In the column of a coil tong a crosshead slides 415 mm up and down between two upright rails, and this is one of them: two bronze guides, each 80 mm long with a slot 50.4 mm wide and 18.6 mm deep, run on it with their middles 300 mm apart. Its back stands on a 1 mm shim against a welded frame plate 25 mm thick that can be reached from outside, and each end carries a stop plate with two 11 mm holes, 26 mm apart across the rail, which a guide may hit with 30 kN. The guides may also press on it with 24.5 kN, a tenth of the coil's weight; there is grease and some scale dust, and 40 rails are needed a year.

The length follows from the slide: 300 + 80 mm of guides plus 415 mm of travel is 795 mm. Bright C45 bar of 50 × 25 mm already has the width and finish that the guides need, so the rail is only sawn, drilled, tapped and blackened. With 24.5 kN on both guides the pressure is 24,500 / (2 × 80 × 50) = 3 MPa.

Four M12 threads, 100 and 280 mm either side of the middle, take screws from outside the frame, so nothing stands proud on the running face. A blow on a stop pushes the rail along the frame; three 16 mm dowels, at the middle and 350 mm either side, take 30 kN at 50 MPa in shear. Their holes are reamed together with the frame once the slide runs freely, because the welded frame is not straight enough to set the rail by itself. Two M10 threads in each end hold the stop plates.

The model, in build123d:

```python
"""Guide rail."""

from build123d import *

SIDES = (1, -1)
PITCH = {5: 0.8, 6: 1.0, 8: 1.25, 10: 1.5, 12: 1.75, 16: 2.0, 20: 2.5, 24: 3.0}
THREAD_L = {6: 13, 8: 16, 10: 22, 12: 24, 20: 38, 24: 44}  # blind threads
RISE, DROP = 260, 155  # crosshead travel up and down to its stops
CROSS_HUB = (120, 120)
GUIDE = (CROSS_HUB[0], 80, 32)
GUIDE_ZS = (-25, 275)
GUIDE_DOWEL_D = 16
RAIL = (50, 25)
RAIL_STOP_SCREW = 13
RAIL_L = RISE + DROP + GUIDE_ZS[1] - GUIDE_ZS[0] + GUIDE[1]
RAIL_SCREWS, RAIL_DOWELS = [RAIL_L / 2 + z for z in (-280, -100, 100, 280)], [RAIL_L / 2 + z for z in (-350, 0, 350)]
UP = (Align.CENTER, Align.CENTER, Align.MIN)


def drill(places, d, depth=None):
    with Locations(*places):
        Hole(d / 2, depth)


def tap(places, size):
    """Blind tapped holes: the thread, and the tap drill's run-out below it."""
    drill(places, size, THREAD_L[size])
    drill(places, size - PITCH[size], THREAD_L[size] + 2 * PITCH[size])


def facing(at, way, x_dir=None):
    return Plane(at, x_dir=x_dir, z_dir=way).location


RAIL_END_TAPS = [((x * RAIL_STOP_SCREW, 0, RAIL_L * (s > 0)), (0, 0, s)) for s in SIDES for x in SIDES]

with BuildPart() as part:
    Box(*RAIL, RAIL_L, align=UP)
    tap([facing(*t) for t in RAIL_END_TAPS], 10)
    drill([facing((0, 0, z), (0, 1, 0)) for z in RAIL_SCREWS], 12)
    drill([facing((0, 0, z), (0, 1, 0)) for z in RAIL_DOWELS], GUIDE_DOWEL_D)

result = part.part
```
